The last joint of a robot's wrist tilts in a fork and holds the turning tool shaft. The origin is where the two axes cross; x runs along the tool shaft, y along the tilt axis.

- Fork: 56 mm between its cheeks, throat at x = −68. Tilt is ±120°.
- A trunnion joins each side, at y = ±26: spigot 36 mm across and 2.5 long, with M4 screws on a 43 mm circle, 7 mm into this part.
- Tool shaft: two ball bearings, 20 x 42 x 12, at x = 26 to 38 and 50 to 62. A 42 x 7 seal ends at 72.
- The shaft's bevel gear, 45 mm across, goes in from behind. A 47 x 7 mm cap closes that opening.
- A second pinion, 34.7 mm across, enters from the −y side.
- A 3 mm mark on the nose's −y side, at x = 68, meets one on the cheek and one on the tool flange when both axes stand at zero.
- Tilt torque is 30 N m, 60 at peak. The part holds oil and may reach 80 °C.
- 400 a year.

The bearings' outer rings are pressed in by 0.02 mm. In aluminium that press would be gone at about 65 °C. Ductile iron grows almost like the rings, and it allows a nose only 51 mm across, with 4.5 mm of wall round the bearings.

The body is a short drum, 84 mm across and 52 wide, which leaves 2 mm to each cheek. It is cut flat at x = −32. The 36 mm core runs through to the nose and leaves a wall from 38 to 50, against which both bearings stop. From behind, a 47 mm bore lets the gear pass and takes the cap. The side bores are 36 mm, so they centre the trunnions and let the second pinion in.

That 47 mm bore comes within 2.5 mm of the side faces at mid height, so no thread fits there. The six screws of each side stand in two groups of three, above and below. There the holes, 10 mm deep, still end about 0.8 mm short of the bore. Seats are milled from four sides.

The model, in CadQuery:

```python
"""Tilt housing."""

import math
import cadquery as cq


def ring(circle, angles):
    """Points on a bolt circle."""
    return [(circle / 2 * math.cos(math.radians(a)), circle / 2 * math.sin(math.radians(a))) for a in angles]


PITCH = {3: 0.5, 4: 0.7, 5: 0.8, 6: 1, 8: 1.25, 10: 1.5, 12: 1.75, 14: 1.5, 16: 1.5, 20: 1.5, 32: 1.5}  # fine from M14
TAP_DRILL = {3: 2.5, 4: 3.3, 5: 4.2, 6: 5, 8: 6.8, 10: 8.5, 12: 10.2, 14: 12.5, 16: 14.5, 20: 18.5, 32: 30.5}
LEAD_IN = 0.5
SNUG = 0.02
MARK_D = 3
MARK_DEPTH = 0.5
TILT_WIDTH, TILT_D, TILT_BACK, TILT_NOSE_D, TILT_NOSE, END_CAP_D = 52, 84, -32, 51, 72, 47
TRUNNION_SCREWS = ring(43, [middle + a for middle in (90, 270) for a in (-22, 0, 22)])


def threaded(body, plane, spots, size, reach):
    """Tapped holes for screws that go in by reach."""
    thread = math.ceil(2 * (reach + 2 * PITCH[size])) / 2
    depth = thread + math.ceil(4 * PITCH[size]) / 2
    face = cq.Workplane(plane)
    body = body.copyWorkplane(face).pushPoints(spots).hole(TAP_DRILL[size], depth)
    return body.copyWorkplane(face).pushPoints(spots).hole(size, thread)


def tilt_housing_casting():
    drum = cq.Workplane("XZ").circle(TILT_D / 2).extrude(TILT_WIDTH / 2, both=True)
    behind = cq.Workplane("YZ", origin=(TILT_BACK, 0, 0)).rect(2 * TILT_D, 2 * TILT_D).extrude(-TILT_D)
    nose = cq.Workplane("YZ").circle(TILT_NOSE_D / 2).extrude(TILT_NOSE)
    return drum.cut(behind).union(nose)


cap_r = END_CAP_D / 2
seat_r = (42 - SNUG) / 2
bore = (
    cq.Workplane("XY")
    .polyline([
        (TILT_BACK, 0),
        (TILT_BACK, cap_r + LEAD_IN),
        (TILT_BACK + LEAD_IN, cap_r),
        (24, cap_r),
        (24, seat_r + LEAD_IN),
        (24 + LEAD_IN, seat_r),
        (38, seat_r),
        (38, 18),
        (50, 18),
        (50, seat_r),
        (TILT_NOSE - LEAD_IN, seat_r),
        (TILT_NOSE, seat_r + LEAD_IN),
        (TILT_NOSE, 0),
    ])
    .close()
    .revolve(360, (0, 0, 0), (1, 0, 0))
)

side_y = TILT_WIDTH / 2
trunnion_bore = (
    cq.Workplane("XY")
    .polyline([
        (0, -side_y),
        (18 + LEAD_IN, -side_y),
        (18, -side_y + LEAD_IN),
        (18, side_y - LEAD_IN),
        (18 + LEAD_IN, side_y),
        (0, side_y),
    ])
    .close()
    .revolve(360, (0, 0, 0), (0, 1, 0))
)

tilt = tilt_housing_casting().cut(bore).cut(trunnion_bore)

for side in (1, -1):
    plane = cq.Plane(origin=(0, side * side_y, 0), xDir=(1, 0, 0), normal=(0, side, 0))
    tilt = threaded(tilt, plane, TRUNNION_SCREWS, 4, 30 - 23)

tilt_mark = (
    cq.Workplane("XZ", origin=(TILT_NOSE - 4, -TILT_NOSE_D / 2 + MARK_DEPTH, 0))
    .circle(MARK_D / 2)
    .extrude(2 * MARK_DEPTH)
)

result = tilt.cut(tilt_mark)
```
